A lock plug, 6.4 mm in diameter, needs a fixed housing to turn in. Datum: plug axis, housing's lower end z = 0.

Three wafers in the plug, 2.8 mm wide, slide along x, centred at z = 1.6, 4.0 and 6.4. Without a key they reach x = 3.9; a wrong key can push them to x = -4.3. In both cases they must stop the plug turning. With the right key they are flush. A lug on the plug, 2 mm wide and reaching radius 4.55, lies between z = 7.3 and 8.8. It must swing from +y to -x and stop at each end.

The frame's slot runs from x = -5.2 to 4.8 and is 9.0 mm high; its walls are 4.4 mm deep along y, centred on the axis. Someone may twist the plug with 1 N·m. Hidden, greased, sometimes damp. Make 300,000 a year.

The housing has to stop the wafers, stop the lug and pass 1 N·m into the frame. One zinc die casting drawn along the axis does all three without slides. It is out of sight, so it is only tumbled.

The bore is 6.5 mm at the top and widens to about 6.65 mm at the foot for release. Two grooves 3.0 mm wide end at x = 3.9 and -4.3, where the wafers stop; the one at +x runs the full height, the one at -x from the foot up to z = 7.3. Their corners would break through the round wall, radius 4.1, so a rib covers each groove and leaves about 0.7 mm at its end and 0.6 mm at its sides.

The ribs make the part 9.8 mm wide. They are 4.4 mm deep, like the frame's walls, and their flat ends keep the shell from turning in its slot. The height is 8.8 mm, 0.1 mm clear at each end. A notch in the top 1.8 mm, open over a quarter turn, gives the lug its two stops.

The -x groove stops short for the sake of the lug's stop above it. Run to the top, it would leave the lug only 0.14 mm of the groove's end wall to catch: 1 N·m would put about 230 N on 0.2 mm², over 1,000 MPa, and crush the zinc. So the groove ends at z = 7.3, level with the lug's underside. That is 0.5 mm above the top wafer, which can rise 0.3 mm in the housing: 0.1 mm each for the play of wafer, plug and housing. The lug bears on 1.3 mm, at about 130 MPa, and the core still draws out downwards.

The model, in CadQuery:

```python
"""Plug shell."""

import math

import cadquery as cq

PLAY = 0.1  # a side, where cast and moulded pieces run
SPARE = 0.3  # room under the plug's lug
CORE_DRAFT = 0.5
SMALL_R = 0.3  # corners of punches and cores
BAND = 2.2
PLUG_R = 3.2
PLUG_PLAY = 0.05
THROW, OVERLIFT = 0.7, 1.1  # a wafer stands so far off centre without a key, and the other way with an uncut one
SHELL_R = 4.1
SHELL_W = 9.8
SHELL_RIB = 2 * BAND
SHELL_X = (THROW - OVERLIFT) / 2
SHELL_H = 8.8
STOP_W = 2
STOP_H = 1.5
WAFER_W = 2.8
WAFER_R = PLUG_R

# Two grooves take the wafers, and the ribs over them key it in the frame; a notch stops the plug's lug both ways
rib = cq.Sketch().rect(SHELL_W, SHELL_RIB).vertices().fillet(SMALL_R)
ribs = cq.Workplane("XY", origin=(SHELL_X, 0, 0)).placeSketch(rib).extrude(SHELL_H, taper=CORE_DRAFT)
shell = cq.Workplane("XY").circle(SHELL_R).extrude(SHELL_H, taper=CORE_DRAFT).union(ribs)

# The bore and the grooves have their nominal size at the top and widen towards the bottom
spread = SHELL_H * math.tan(math.radians(CORE_DRAFT))
bore = cq.Workplane("XY").circle(PLUG_R + PLUG_PLAY + spread).extrude(SHELL_H, taper=CORE_DRAFT)
grooves = (
    cq.Workplane("XY", origin=(SHELL_X, 0, 0))
    .rect(2 * WAFER_R + THROW + OVERLIFT + 2 * spread, WAFER_W + 2 * PLAY + 2 * spread)
    .extrude(SHELL_H, taper=CORE_DRAFT)
)

# The -x groove ends level with the lug's underside, which leaves the lug's stop whole above it
stop = cq.Workplane("XY", origin=(-SHELL_W, -SHELL_W / 2, SHELL_H - STOP_H)).box(
    SHELL_W, SHELL_W, SHELL_H, centered=False
)
grooves = grooves.cut(stop)

notch = cq.Workplane("XY", origin=(-SHELL_W, -STOP_W / 2, SHELL_H - STOP_H - SPARE)).box(
    SHELL_W + STOP_W / 2, SHELL_W + STOP_W / 2, STOP_H + SPARE, centered=False
)

result = shell.cut(bore.union(grooves)).cut(notch)
```
